- Fills the gap between a bolted-in drive unit and one of the two welded brackets that it hangs from.
- The gap is 3 mm by design. Welding can make it anything from 1 to 5 mm.
- On the drive's side lies a flat bar face, 40 mm high and 150 mm long. On the other side is the inner face of an angle bracket, 57 mm high below its top flange.
- Two M12 bolts pass through, 50 mm apart, on the middle line of the bar face.
- It is clamped by both bolts and must not settle under the shocks of switching.
- It goes in after the drive is in place.
- Damp air; 200 drives a year.

The gap is known only once the frame is welded, so the answer is one outline cut from several sheet thicknesses, and the fitter picks what fits. The design thickness is 3.

Steel does not creep under the bolts as plastic would. Galvanised sheet comes already protected, so the piece needs only laser cutting and tumbling, with no paint that could settle in the joint.

The plate is 100 × 40. It covers the full height of the bar face and reaches 25 beyond each bolt's axis, so both bolts clamp over solid metal. The two holes are 13.5, which lets M12 bolts through even when bar and bracket do not line up exactly. The corners have a radius of 3, as the piece is pushed in by hand.

CAD program (build123d, mm):

```python
"""Hanger shim."""

from math import dist
from build123d import *

DRIVE_FRONT = 30
DRIVE_GAP = 150
DRIVE_REAR = DRIVE_FRONT + DRIVE_GAP
HANGER_BOLT_Y = (DRIVE_FRONT + 50, DRIVE_REAR - 50)
SHIM = (100, 40)
SHIM_T = 3
CLEARANCE = {4: 4.5, 5: 5.5, 6: 6.6, 8: 9, 10: 11, 12: 13.5, 16: 17.5}
CUT = Mode.SUBTRACT
CENTRE = [(0, 0)]


def outline(points, plane=Plane.XY):
    """A closed sketch through (u, v), or (u, v, radius) where the corner is rounded."""
    with BuildSketch(plane) as sketch:
        Polygon(*[point[:2] for point in points], align=None)
        for radius in sorted({point[2] for point in points if len(point) == 3}):
            rounded = [point[:2] for point in points if point[2:] == (radius,)]
            fillet([v for v in sketch.vertices() if any(dist((v.X, v.Y), point) < 0.001 for point in rounded)], radius)
    return sketch.sketch


def prism(points, start, end, plane=Plane.XY, mode=Mode.ADD):
    extrude(outline(points, plane.offset(start)), end - start, dir=plane.z_dir, mode=mode)


def block(u0, u1, v0, v1, start, end, radius=0, plane=Plane.XY, mode=Mode.ADD):
    corner = (radius,) if radius else ()
    prism([(u, v, *corner) for u, v in ((u0, v0), (u1, v0), (u1, v1), (u0, v1))], start, end, plane, mode)


def slab(size, start, end, radius=0, at=(0, 0), plane=Plane.XY, mode=Mode.ADD):
    block(at[0] - size[0] / 2, at[0] + size[0] / 2, at[1] - size[1] / 2, at[1] + size[1] / 2, start, end, radius, plane, mode)


def boss(diameter, start, end, at=CENTRE, plane=Plane.XY, mode=Mode.ADD):
    with BuildSketch(plane.offset(start)) as sketch, Locations(*at):
        Circle(diameter / 2)
    extrude(sketch.sketch, end - start, dir=plane.z_dir, mode=mode)


def bore(diameter, start, end, at=CENTRE, plane=Plane.XY):
    boss(diameter, start, end, at, plane, CUT)


with BuildPart() as piece:
    slab(SHIM, 0, SHIM_T, 3)
    bore(CLEARANCE[12], 0, SHIM_T, [(y - DRIVE_FRONT - DRIVE_GAP / 2, 0) for y in HANGER_BOLT_Y])

result = piece.part
```
